In a pool cleaner, dirty water must not slip past the filter where a round pod passes through it, and a ring seal is needed there, 20,000 a year. On the common axis, the pod has a flat shoulder from 109.6 to 118.6 mm in diameter, and 2.8 mm below it lies the filter's rim, a flat only 1.5 mm wide at a mean diameter of 112.6 mm; play in the cover's latches can open the gap to 3.4 mm. The suction across it reaches 2 kPa, the joint is opened by hand at every emptying, and the water is chlorinated.

The gap varies from 2.8 to 3.4 mm, so the seal must follow it without needing much force to close the cover. Closed-cell foam does that and doesn't soak up dirty water. It should be EPDM, which withstands the chlorine.

At 4 mm thick it is squeezed by 30 % in the normal gap and still by 15 % in the widest. Foam of 3 mm would lose contact there. The 15 % holds for fresh foam only: kept shut at 2.8 mm, foam takes a set, and once 0.6 mm of its 1.2 mm squeeze is lost for good, the ring no longer reaches across 3.4 mm. The grade ordered therefore needs a compression set well below 50 % of the squeeze, not of the thickness.

The ring covers the whole shoulder, 118.6 mm outside and 109.6 mm inside. The narrow rim therefore always lands on foam, even when the filter sits a little off centre, and the full width is available for the adhesive back. It sticks to the pod rather than the filter, so it isn't scrubbed when the filter is rinsed. A flat ring like this is simply die-cut from self-adhesive sheet.

CAD program (OpenSCAD, mm):

```openscad
// Well seal. Self-adhesive closed-cell foam under the pod's shoulder, drawn at its free thickness.

$fn = 360;

WELL_SEAL_T = 4;
CUP_R = 55;
NECK_R = 59.5;
WELL_SEAL_D = 2 * NECK_R - 0.4;
WELL_SEAL_BORE = 2 * CUP_R - 0.4;

eps = 0.01;

module ring(outer, bore, length) {
    difference() {
        cylinder(d = outer, h = length);
        translate([0, 0, -eps])
            cylinder(d = bore, h = length + 2 * eps);
    }
}

ring(outer = WELL_SEAL_D, bore = WELL_SEAL_BORE, length = WELL_SEAL_T);
```
